- Tooth of a wheel that indexes carrier tape by its sprocket holes, to bring each pocket under a placing nozzle.
- Tape: round holes of 1.5 mm, carrier up to 0.4 mm thick, lying on the wheel's rim. It comes on and leaves along a tangent.
- Wheel: rim radius 30.4, stainless steel. Each pin has a radial hole, reamed 2.0 mm, 5 mm deep from the rim, and must stay in it for good.
- Datum for heights: the rim. Fixed guards close to the rim are slotted 2.5 mm wide for the pins; straight over a pin, the nearest fixed part passes 2.1 mm above the rim.
- Load: the drive peaks at 0.9 N m on the wheel. In a jam one pin may take all of it.
- Clean, dry indoor air.
- 24 pins to a wheel, two wheels to a machine, 60 machines: 2,880 a year.

2,880 small round pins a year are lathe work. They are turned from 303 stainless wire, parted off, then held by the shank for the lead-in.

The shank is 2.02 mm, a 0.02 press fit in the reamed hole, with a small lead at its foot. It ends 0.1 mm below the rim, so the tape lies on the wheel and not on the pin's shoulder.

Above it the pin is 1.42 mm thick, which leaves 0.08 mm in the sprocket hole. It stays cylindrical to 0.5 mm, more than the thickest carrier. From there it tapers to 0.6 mm at a height of 1.6, so it still finds a hole that is 0.45 mm off and draws out as the tape leaves. The tip passes the fixed part with 0.5 mm to spare.

In a jam, 0.9 N m / 30.4 mm is 30 N. Acting 0.3 mm above the shoulder, it bends the 1.42 mm section (0.28 mm³) with about 32 MPa.

The part in build123d (millimetres):

```python
"""Wheel pin."""

from functools import cache
from build123d import *

DOWEL_GRIP = 0.02
WHEEL_PIN_D = 2


def turned(*profile, mode=Mode.ADD):
    """A closed profile of (diameter, z), revolved about z."""
    with BuildSketch(Plane.XZ) as half:
        with BuildLine():
            Polyline(*[(d / 2, z) for d, z in profile], close=True)
        make_face()
    revolve(half.sketch, Axis.Z, mode=mode)


@cache
def make_wheel_pin():
    with BuildPart() as pin:  # for EIA-481 holes of 1.5
        turned((0, -4), (1.7, -4), (WHEEL_PIN_D + DOWEL_GRIP, -3.6), (WHEEL_PIN_D + DOWEL_GRIP, -0.1), (1.42, -0.1), (1.42, 0.5), (0.6, 1.6), (0, 1.6))  # EIA-481 sprocket hole 1.5
    return pin.part


result = make_wheel_pin()
```
